Inside a drone's camera ball, a small motor rolls the camera to keep the picture level. Design the bracket between the two. Datum: the motor's face, on the roll axis, which is also the line of sight.

- Motor: four M2.5 threads on a 19 mm circle, at 45°.
- Camera: 45 g, 25 mm square, its back 3.5 mm from the motor's face. One M2.5 thread in each of two opposite sides, 13 mm from that face.
- The camera must slide at least 1 mm each way along the line of sight, to balance the ball.
- Roll runs 40° each way. The bracket itself must stop it at about 48°, against fixed edges 21 mm to either side of the axis and 11 mm above and below it, level with the motor's face. The motor can push with 0.1 N·m.
- Everything turns within 26 mm of the axis. Just beyond, above and below it, stand the bosses for the ball's screws, level with the motor's face.
- 80 a year.

The camera is held by two opposite sides and the motor by its face, which makes a U. Folding it from 1 mm sheet is light and quick; 5052-H32 takes the tight bends, 1 mm inside, without cracking.

The U is 25 mm wide inside, so the camera fits between its legs, which are 20 mm broad and 18 long. The back is 1 mm thick, and 2.5 mm remain between it and the camera for the motor screws' heads.

Each leg has a slot instead of a hole. Before the screws are tightened, it lets the camera move 1.5 mm forwards along the line of sight, and about 1.1 mm back, where it meets the motor screws' heads.

For the stop, the back runs on at one side as a flat ear, 12 mm wide, to 25 mm from the axis. The fixed edges lie 23.7 mm out, so the ear's side meets them, at 48°. At 0.1 N·m the push there is about 4 N, which the ear takes in its own plane, where it is stiff. Its rounded corners sweep a radius of 25.4 mm, and so pass the ball's bosses.

The model, in CadQuery:

```python
"""Camera cradle. z runs along the optical axis, from the roll motor's face."""

import cadquery as cq

CLEAR = {2: 2.4, 2.2: 2.6, 2.5: 2.9, 2.9: 3.4, 3: 3.4, 4: 4.5, 5: 5.5}  # clearance holes
SMALL_MOTOR = dict(d=30, h=22, bore=5, base_circle=16, bell_circle=19)
CRADLE_T, CRADLE_W, CRADLE_L, CRADLE_SLOT, CRADLE_BORE = 1, 20, 18, 3, 8
EAR_W, EAR_L = 12, 25  # roll stop, which meets the fixed edges at 48 degrees
CAMERA_W = 25
CAMERA_SCREW = 13
UP = (True, True, False)

t = CRADLE_T
camera_space = (
    cq.Workplane("XY", origin=(0, 0, t))
    .box(CAMERA_W, CRADLE_W, CRADLE_L, centered=UP)
    .edges("|Y and <Z")
    .fillet(t)
)
ear = (
    cq.Workplane("XY")
    .box(EAR_W, EAR_L, t, centered=(True, False, False))
    .edges("|Z")
    .fillet(2)
)
cradle = (
    cq.Workplane("XY")
    .box(CAMERA_W + 2 * t, CRADLE_W, CRADLE_L, centered=UP)
    .edges("|Y and <Z")
    .fillet(2 * t)
    .cut(camera_space)
    .union(ear)
    .copyWorkplane(cq.Workplane("XY"))
    .polarArray(SMALL_MOTOR["bell_circle"] / 2, 45, 360, 4)
    .circle(CLEAR[2.5] / 2)
    .cutBlind(t)
    .copyWorkplane(cq.Workplane("XY"))
    .circle(CRADLE_BORE / 2)
    .cutBlind(t)
)

# slots, to balance the camera
slots = (
    cq.Workplane("YZ")
    .pushPoints([(0, CAMERA_SCREW)])
    .slot2D(CRADLE_SLOT + CLEAR[2.5], CLEAR[2.5], 90)
    .extrude(CAMERA_W, both=True)
)

result = cradle.cut(slots)
```
